Needed: 480 a year, to mount swivel castors under a machine cart.

- Above: the underside of a steel tube 40 mm wide, to which the piece is permanently joined. The castor's centre lies under the tube's middle line.
- Below: a castor plate 82 x 70 x 3 mm with four M6 holes, 64 mm apart along the tube and 54 mm across.
- The shop stocks M6 x 16 cap screws, put in from above, with nuts under the castor plate.
- The castor's fork swivels under the screws, 11 mm below the plate's top face.
- Load: 600 N, with the wheel up to 34 mm off centre in any direction.

The castor's holes lie outside the 40 mm tube, so a wider plate has to spread the load. It is a flat piece of S235, which welds to the tube, and the laser cuts outline and holes in one go.

At 90 x 72 mm it covers the castor plate all round. The four 6.6 mm holes sit at ±32 and ±27 mm. An M6 head then clears the tube's side by 2 mm. That is too little for a 3 mm weld beside it, so each side gets a seam 40 mm long, midway between the screws, where 54 mm is free between their heads.

The screw sets the thickness. Through 6 mm of pad, a 16 mm screw ends 10 mm below it, 1 mm above the turning fork. With 5 mm the screw would touch. Strength is no issue: at worst the wheel pushes up 34 mm off the tube's middle line, 14 mm out from its side. That bends the pad with 600 x 14 = 8400 N mm. Its section of 90 x 6² / 6 = 540 mm³ then sees 16 MPa, and S235 yields at 235. The corners have a 4 mm radius.

The model, in CadQuery:

```python
"""Castor pad."""

import cadquery as cq


def pm(half, middle=0):
    return (middle - half, middle + half)


def grid(first, second):
    return [(a, b) for a in first for b in second]


CLEAR = {3: 3.4, 4: 4.5, 5: 5.5, 6: 6.6, 8: 9}
PAD_T = 6
CASTOR_HOLES = grid(pm(32), pm(27))


pad = (
    cq.Workplane("XY")
    .box(90, 72, PAD_T, centered=(True, True, False))
    .edges("|Z")
    .fillet(4)
    .faces(">Z")
    .workplane(origin=(0, 0, PAD_T))
    .pushPoints(CASTOR_HOLES)
    .hole(CLEAR[6])
)

result = pad
```
